A spring-applied brake holds a motor shaft by squeezing this disc between a fixed steel plate and a steel armature. It must hold 0.4 N m with a spring force of 73 N; reckon with a friction of 0.25.

Datum: the face toward the armature, on the shaft's axis. The shaft's square hub, 12.00 mm wide with 1 mm corner radii, drives the disc; it begins 0.8 mm inside that face and runs out past the other. The disc must slide along it by itself. With the brake released, plate and armature stand 4.12 mm apart, of which 0.12 is to be free travel.

Three fixed posts, 4.5 mm thick, stand round it on a 33 mm circle. The plate has a 20 mm bore.

The shaft turns at up to 805 rpm, and now and then the brake falls in at speed. Dry indoor air. We build 10,000 brakes a year.

Torque grows with the radius of the track, so the rubbing faces go as far out as the posts allow. They leave a circle of 28.5 mm, and the disc takes 27.5. Only a rim from 21.5 mm outward rubs; inside it both faces are 0.5 mm lower. The mean radius is then 12.3 mm, and 2 × 0.25 × 73 × 12.3 = 450 N mm, against the 400 asked. Pressure on the rim is 73 N / 228 mm² = 0.3 MPa, so wear should be slow.

The thickness is what the gap leaves, 4.0 mm. The square hole has 0.04 mm of play on each side: enough to slide, little enough that the held shaft hardly rocks. With its edges chamfered, the web bears on the hub over 2.4 of its 3 mm.

Bakelite stands here for a resin-bonded friction compound. It is hot-pressed to shape in a mould that parts at half the thickness, so the rim has 1 degree of draft each way. The faces are then turned to thickness and the square broached, because pressing alone won't hold those fits.

The part in build123d (millimetres):

```python
"""Friction disc."""

import math
from build123d import *

LEAD_IN = 0.3
OUTER_DRAFT = 1.0
DISC_D, DISC_T = 27.5, 4.0
TRACK_BORE, DISC_RELIEF = 21.5, 0.5  # only the disc's rim rubs
HUB_W = 12.0
HUB_R = 1.0
HUB_PLAY = 0.04


def lean(height, degrees):
    return height * math.tan(math.radians(degrees))


def half_section(*points):
    """Half of a round piece, from (diameter, z) points."""
    with BuildSketch(Plane.XZ) as section:
        Polygon(*[(d / 2, z) for d, z in points], align=None)
    return section.sketch


def hub_outline(grow=0.0):
    with BuildSketch() as outline:
        RectangleRounded(HUB_W + 2 * grow, HUB_W + 2 * grow, HUB_R + grow)
    return outline.sketch


stock = 0

rim_d, floor_d = DISC_D - 2 * lean(DISC_T / 2 + stock, OUTER_DRAFT), TRACK_BORE - 2 * DISC_RELIEF
side = [(0, DISC_RELIEF), (floor_d, DISC_RELIEF), (TRACK_BORE + 2 * stock, -stock), (rim_d, -stock)]
with BuildPart() as disc:
    revolve(half_section(*side, (DISC_D, DISC_T / 2), *[(d, DISC_T - z) for d, z in reversed(side)]), Axis.Z)
    extrude(hub_outline(HUB_PLAY - stock), DISC_T, mode=Mode.SUBTRACT)
    webs = disc.faces().filter_by(Plane.XY).sort_by(Axis.Z)[1:3]
    chamfer([edge for web in webs for edge in web.inner_wires()[0].edges()], LEAD_IN + stock)

result = disc.part
```
